A pipetting head rises and falls 77 mm on two parallel vertical shafts; this is the shaft, 600 a year.

It stands between two aluminium carriage arms whose facing surfaces are 192 mm apart. Each arm is 10 mm thick and has a seat for the shaft, 12.02 mm in diameter and 3 mm deep, with a countersunk M5 hole on the same axis from outside.

Two linear ball bearings for a 12 mm shaft run on it. Measured from the lower arm's face, their centres are at 123 and 162 mm with the head up.

The head hangs out in front. With 100 N on its grip, each shaft takes a tilting moment of 15.5 N m through the two bearings, at any height. The guide must run for years without slack. It works indoors behind a cover, with some ethanol vapour from wiping.

Balls roll directly on this surface, so it must be hard, round and smooth. Soft bar would soon be grooved. Hardened, ground and chromed 12 mm shafting comes that way and only has to be cut to length; the chrome also keeps off rust.

Bending is no problem. The arms react 15.5 N m over 192 mm with 81 N. At the lower bearing, 123 mm up, that makes 9.9 N m, or 59 MPa on a 12 mm section.

The length is 192 + 2 x 3 = 198 mm, so both ends bottom in their seats. A longer shaft would hold the arms apart.

Only the skin is hard, so the core can be tapped M5 at each end. The thread is 14.5 mm deep: an M5 x 20 screw passes 7 mm of arm and enters by 13 mm. Chamfers of 0.5 mm ease the ends into seats and bearings.

The part in CadQuery (millimetres):

```python
"""Lift shaft; z = 0 is its lower end, 3 mm below the lower arm's face."""

import cadquery as cq

SADDLE_H = 192
LIFT_SEAT = 3
PITCH = {3: 0.5, 4: 0.7, 5: 0.8, 6: 1, 7: 0.5, 8: 1.25, 12: 1.5}


def tap(body, face, d, depth):
    return (
        body.faces(face)
        .workplane()
        .cboreHole(round(d - PITCH[d], 1), d, depth, depth + 2 * PITCH[d])
    )


length = SADDLE_H + 2 * LIFT_SEAT
part = cq.Workplane("XY").circle(6).extrude(length).edges("%CIRCLE").chamfer(0.5)
for face in (">Z", "<Z"):
    part = tap(part, face, 5, 14.5)

result = part
```
